Bottom half of the hard torso inside a walking plush puppy; 100,000 a year. In mm: x to the tail, y right, z up from the floor.

- Upper half: joint z 75, outline x −72 to 73, y ±37; pilots for 2.6 screws at x −30 and 34, y ±40.
- Drive: 3 mm rods, 76 long, along y at x −48 and 53, z 75. Their spacing varies ±0.95.
- Legs: bars 13 × 6 at y ±31 cross z 52, sweeping x −63 to −39 and 44 to 68. One may press sideways with 190 N.
- Links: inner faces y ±25.1, rear ends near x 49, z 61; they mustn't slip inward.
- Three AA cells; contacts 0.5 thick, dimpled 0.6 at each cell; springs 4.4 long, round the dimples at the minus ends.
- Door against z 51.5: M2.5 screw at x 41; front tabs at x −24, y ±11.
- Board underside z 58.5: 2.2 screws at (−63, ±18), (−32, ±14); switch at x −38.
- Cord relief: 5 mm neck, right wall, x −20, z 75; 90 N.

The shell has to locate the drive, carry the cells and let four legs through its floor. ABS, injection moulded with 1.5 mm walls and 1° of draft, does this in one piece.

- The front rod lies in a round half seat and fixes the drive. The rear seat is 1 mm longer each way, which covers the 0.95 mm of variation.
- The leg slots are 7 mm wide, so a bar leans on the edge after 0.5 mm. 190 N on 13 × 1.5 mm is 10 MPa of bearing, which the floor inside the slot takes. Outside the slot the side wall alone would break under an outward push: over 29 mm of slot, 190 × 29 / 8 is 690 N mm, and even the wall's full 23.5 × 1.5 mm (8.8 mm³) would see 78 MPa, where ABS yields near 40.
- So each slot has a ledge outside the wall, from z 51.6 to 55.5 and out to y ±43, running 2 mm past the slot's ends. Its corners are rounded by 6 mm, which keeps them inside the plush. Its 8 × 3.9 mm (42 mm³) sees 33 MPa even on loose ends (190 × 29 / 4 = 1380 N mm). A slide on each side of the mould forms it. It is the last part to cool and may sink a little, which the plush hides.
- The cell bay is 56.3 mm long: two contacts, a dimple, a 50.3 mm cell and a 4.4 mm spring. Channels hold the contacts by their edges.
- Two ribs stand 0.25 mm inside the links and keep them on their posts.
- Screw lugs sit outside the wall, and four inner tabs lead the upper half home.
- The door gets two hooks, and a boss for a threaded insert. The cord's neck lies in a half notch, and its flange bears on the wall.

CAD program (build123d, mm):

```python
"""Lower shell."""

import functools
import math
from build123d import *

FRONT_X, REAR_X, HIP_Z = -48, 53, 75  # the rods that guide the front legs and carry the rear ones
LEG_Y = 31
LEFT, RIGHT = -1, 1
CLOTH = 1.5  # backing with its pile pressed flat
BELLY_Z = 50  # the seam between body and legs, which the pile hides
WALL, DRAFT = 1.5, 1
PLAY = 0.25  # between moulded faces that run on each other
SMALL_SCREW, LARGE_SCREW = 2.2, 2.6
PILOT = 0.8  # of the screw
ROD_D = 3
ROD_L = 76
ROD_FLOAT = 1  # each way: the front rod locates the drive, and the rear one lies in slots, which take 0.45 of tolerance and 0.5 of swelling in the drive's nylon housing
BAR_T = 6
LINK_Y = (25.1, 27.7)
TORSO_X = (-72, 73)
TORSO_HALF = 37
TORSO_R = (13, 8)
FLOOR_Z = BELLY_Z + CLOTH
TORSO_LUGS = [(x, side * (TORSO_HALF + 3)) for x in (-30, 34) for side in (LEFT, RIGHT)]
TORSO_SEAT = HIP_Z - 2.5
TORSO_TABS = [(x, side) for x in (-8, 22) for side in (LEFT, RIGHT)]  # inside the lower shell's rim; they lead the upper one home
LEG_SLOTS, LEG_SLOT_W = ((-65, -36), (42, 69)), BAR_T + 1
LEDGE_Y, LEDGE_H, LEDGE_PAST, LEDGE_R = 43, 4, 2, 6  # outside each leg slot: its reach, top over the floor, run past the slot's ends, and corners that clear the plush
CELL_PITCH = 15
BAY_X = 6
BAY_L = 56.3
BAY_HALF = 23
BAY_H = 14.8
CONTACT_T = 0.5
CONTACT_W = 12.4
DOOR_L, DOOR_HALF, DOOR_SCREW_X, DOOR_TAB_Y, DOOR_TAB = 59.4, 24.6, 41, 11, (3, 7)
INSERT_D, INSERT_L = 3.5, 4
DOOR_FRONT = BAY_X - DOOR_L / 2
BOARD_Z = 58.5
BOARD_SCREWS = [(-63, -18), (-32, 14), (-63, 18), (-32, -14)]
SWITCH_AT = (-38, 0)
CORD_X = -20
STOP_NECK = 5
CORD_ENTRY = Pos(CORD_X, TORSO_HALF - WALL, HIP_Z) * Rot(-90, 0, 0)  # on the wall's inside, with z outward


def prism(face, low, high, plane=Plane.XY):
    return Solid.extrude(plane.offset(low) * face, plane.z_dir * (high - low))


def disc(d, at=(0, 0)):
    return Pos(at) * Face(Wire.make_circle(d / 2))


def oblong(length, width, at=(0, 0), radius=0):
    face = Pos(at) * Face.make_rect(length, width)
    return face.fillet_2d(radius, face.vertices()) if radius else face


def post(d, root, tip, at=(0, 0), draft=DRAFT):
    """A round of that diameter at its tip, which grows toward its root."""
    grow = abs(tip - root) * math.tan(math.radians(draft))
    return Solid.make_cone(d / 2 + grow, d / 2, abs(tip - root), Plane((*at, root), z_dir=(0, 0, tip - root)))


def rib(face, root, tip, draft=DRAFT / 2):
    """That outline at its root, narrowing toward its tip."""
    solid = prism(face, root, tip)
    return solid.draft(solid.faces().filter_by(Plane.XY, reverse=True), Plane((0, 0, root), z_dir=(0, 0, tip - root)), draft)


def turned(*profile):
    """A solid about z from points (r, z)."""
    return Solid.revolve(Face(Wire.make_polygon([(r, 0, z) for r, z in profile])), 360, Axis.Z)


def bore(d, low, high, at=(0, 0), lead=0.3):
    """A hole with a lead-in at both ends."""
    r = d / 2
    return Pos(at) * turned((0, low), (r + lead, low), (r, low + lead), (r, high - lead), (r + lead, high), (0, high))


def pilot(screw, mouth, bottom, at):
    r, lead_in, taper = PILOT * screw / 2, math.copysign(0.4, bottom - mouth), abs(bottom - mouth) * math.tan(math.radians(DRAFT / 2))
    return Pos(at) * turned((0, mouth), (screw / 2, mouth), (r + 0.02, mouth + lead_in), (r + 0.02 - taper, bottom), (0, bottom))


def torso_plan(z, front, rear, side, radii):
    x0, x1, half = TORSO_X[0] + front, TORSO_X[1] - rear, TORSO_HALF - side
    face = Face(Wire.make_polygon([(x0, -half, z), (x1, -half, z), (x1, half, z), (x0, half, z)]))
    for radius, x in zip(radii, (x0, x1)):
        face = face.fillet_2d(radius, [v for v in face.vertices() if abs(v.X - x) < 0.01])
    return face


@functools.cache
def lower_body(inset):
    solid = rib(torso_plan(0, inset, inset, inset, [r - inset for r in TORSO_R]), HIP_Z, FLOOR_Z + inset, DRAFT)
    return solid.fillet(2.2 - inset, solid.faces().sort_by(Axis.Z)[0].edges())


def rod_seats(d, half, way):
    sections_at = [disc(d, (FRONT_X, HIP_Z)), oblong(d + 2 * ROD_FLOAT, d, (REAR_X, HIP_Z), d / 2 - 0.01)]
    rounds = [prism(face, *sorted((side * (TORSO_HALF - WALL), side * half)), Plane.XZ) for face in sections_at for side in (LEFT, RIGHT)]
    return [solid.split(Plane.XY.offset(HIP_Z), Keep.TOP if way > 0 else Keep.BOTTOM) for solid in rounds]


def cord_notch():
    return CORD_ENTRY * bore(STOP_NECK + 0.1, -0.3, WALL + 0.3, lead=0.5)


def torso_tab(x, side):
    """A rib up the lower shell's wall, which ends over the joint in a lead-in."""
    wall = TORSO_HALF - WALL
    outline = [(wall, FLOOR_Z + 1), (wall + 0.4, HIP_Z), (wall - 0.1, HIP_Z), (wall - 0.2, HIP_Z + 2), (wall - 1, HIP_Z + 3), (wall - 2, HIP_Z + 3), (wall - 2.5, FLOOR_Z + 1)]
    return Solid.make_loft([Wire.make_polygon([(x + way * (0.6 + (HIP_Z + 3 - z) * 0.01), side * y, z) for y, z in outline]) for way in (-1, 1)], ruled=True)


def torso_lugs(end):
    return [solid for x, y in TORSO_LUGS for solid in (post(2 * LARGE_SCREW + 0.6, HIP_Z, end, (x, y)), rib(oblong(3.6, 3.4, (x, y - math.copysign(2.2, y))), HIP_Z, end - math.copysign(0.4, end - HIP_Z)))]


def leg_ledges():
    """They stiffen the wall outside the leg slots against a leg's outward push. Each starts 0.1 up, where the floor's edge is already rounding."""
    return [rib(oblong(x1 - x0 + 2 * LEDGE_PAST, 2 * (LEDGE_Y - LEG_Y), ((x0 + x1) / 2, side * LEG_Y), LEDGE_R), FLOOR_Z + LEDGE_H, FLOOR_Z + 0.1, DRAFT) for x0, x1 in LEG_SLOTS for side in (LEFT, RIGHT)]


def bay(grow):
    """The room for the cells, grown into its walls; its ends stand nearly square for the contacts."""
    x, y, top = BAY_L / 2 + grow, BAY_HALF + grow, FLOOR_Z + BAY_H + grow
    return Solid.make_loft([Pos(BAY_X, 0, z) * Wire.make_rect(2 * (x + dx), 2 * (y + dy)) for z, dx, dy in ((FLOOR_Z, 0.14, 0.14), (top, 0, -0.14))], ruled=True)


def contact_places():
    """Each contact: its end of the bay, its middle in y, and how many cells it spans."""
    return [(-1, CELL_PITCH, 1), (1, -CELL_PITCH, 1), (1, CELL_PITCH / 2, 2), (-1, -CELL_PITCH / 2, 2)]


def contact_width(cells):
    return CONTACT_W + (cells - 1) * CELL_PITCH


def wire_windows():
    return [rib(oblong(4, 4, (BAY_X + end * (BAY_L / 2 + 1.9), y)), FLOOR_Z + BAY_H + 3, FLOOR_Z + BAY_H - 3.6) for end, y, cells in contact_places() if cells == 1]


def hook_windows():
    return [rib(oblong(DOOR_TAB[0] + 0.2, DOOR_TAB[1] + 0.6, (DOOR_FRONT - DOOR_TAB[0] / 2 - 0.3, side * DOOR_TAB_Y)), FLOOR_Z + WALL + 0.1, FLOOR_Z - WALL - 0.1) for side in (LEFT, RIGHT)]


floor, roof = FLOOR_Z + WALL, FLOOR_Z + BAY_H
with BuildPart() as shell:
    add([lower_body(0), *leg_ledges(), *torso_lugs(TORSO_SEAT), *rod_seats(ROD_D + 3, ROD_L / 2 + 1.6, -1)])
    add([lower_body(WALL), *rod_seats(ROD_D + 0.1, ROD_L / 2 + 0.2, -1), cord_notch()], mode=Mode.SUBTRACT)
    add([torso_tab(*tab) for tab in TORSO_TABS])
    add(bay(WALL))
    add(bay(0), mode=Mode.SUBTRACT)
    # ribs between the cells, and channels that hold the contacts by their edges
    add([rib(oblong(36, 1.3, (BAY_X, side * CELL_PITCH / 2)), roof + 0.3, roof - 3.5) for side in (LEFT, RIGHT)])
    for end, y, wide in ((end, y, wide) for end in (-1, 1) for y, wide in ((-BAY_HALF + 1.1, 3), (BAY_HALF - 1.1, 3), (-end * CELL_PITCH / 2, 4.8))):
        add(rib(oblong(2.4, wide, (BAY_X + end * (BAY_L / 2 - 0.4), y)), roof + 0.3, FLOOR_Z + 1))
    add([rib(oblong(CONTACT_T + 0.4, contact_width(cells) + 0.45, (BAY_X + end * (BAY_L / 2 - CONTACT_T / 2 - 0.02), y)), FLOOR_Z, roof) for end, y, cells in contact_places()], mode=Mode.SUBTRACT)
    add(wire_windows(), mode=Mode.SUBTRACT)
    # the door's frame and hooks, the insert's boss, and the switch's guard
    add([rib(oblong(DOOR_L - 6, WALL, (BAY_X, side * (DOOR_HALF + 1))), FLOOR_Z + 0.3, BELLY_Z) for side in (LEFT, RIGHT)])
    add([rib(oblong(DOOR_TAB[0] + 1.4, DOOR_TAB[1] + 3.2, (DOOR_FRONT - DOOR_TAB[0] / 2 - 1.05, side * DOOR_TAB_Y)), FLOOR_Z + 0.3, FLOOR_Z - 2 * WALL) for side in (LEFT, RIGHT)])
    add(hook_windows(), mode=Mode.SUBTRACT)
    add(post(2 * INSERT_D, floor - 0.3, FLOOR_Z + INSERT_L + 3, (DOOR_SCREW_X, 0)))
    add(prism(disc(INSERT_D, (DOOR_SCREW_X, 0)), FLOOR_Z, FLOOR_Z + INSERT_L + 1.5), mode=Mode.SUBTRACT)
    add(rib(oblong(11, 9, SWITCH_AT, 2), FLOOR_Z + 0.3, BELLY_Z))
    add([rib(oblong(8.4, 6.4, SWITCH_AT, 1), BELLY_Z - 1, FLOOR_Z), prism(oblong(5.2, 2.6, SWITCH_AT), BELLY_Z, floor + 1)], mode=Mode.SUBTRACT)
    # the board's bosses, and the ribs that keep the links on their posts
    add([post(2 * SMALL_SCREW + 0.4, floor - 0.3, BOARD_Z, at) for at in BOARD_SCREWS])
    add([pilot(SMALL_SCREW, BOARD_Z, floor - 0.2, at) for at in BOARD_SCREWS], mode=Mode.SUBTRACT)
    add([rib(oblong(20, WALL, (REAR_X - 4, side * (LINK_Y[0] - PLAY - WALL / 2))), floor - 0.3, HIP_Z - 9) for side in (LEFT, RIGHT)])
    add([prism(oblong(x1 - x0, LEG_SLOT_W, ((x0 + x1) / 2, side * LEG_Y), 1.5), BELLY_Z, floor + 1) for x0, x1 in LEG_SLOTS for side in (LEFT, RIGHT)], mode=Mode.SUBTRACT)
    add([prism(disc(LARGE_SCREW + 0.2, at), TORSO_SEAT, HIP_Z) for at in TORSO_LUGS], mode=Mode.SUBTRACT)

result = shell.part
```
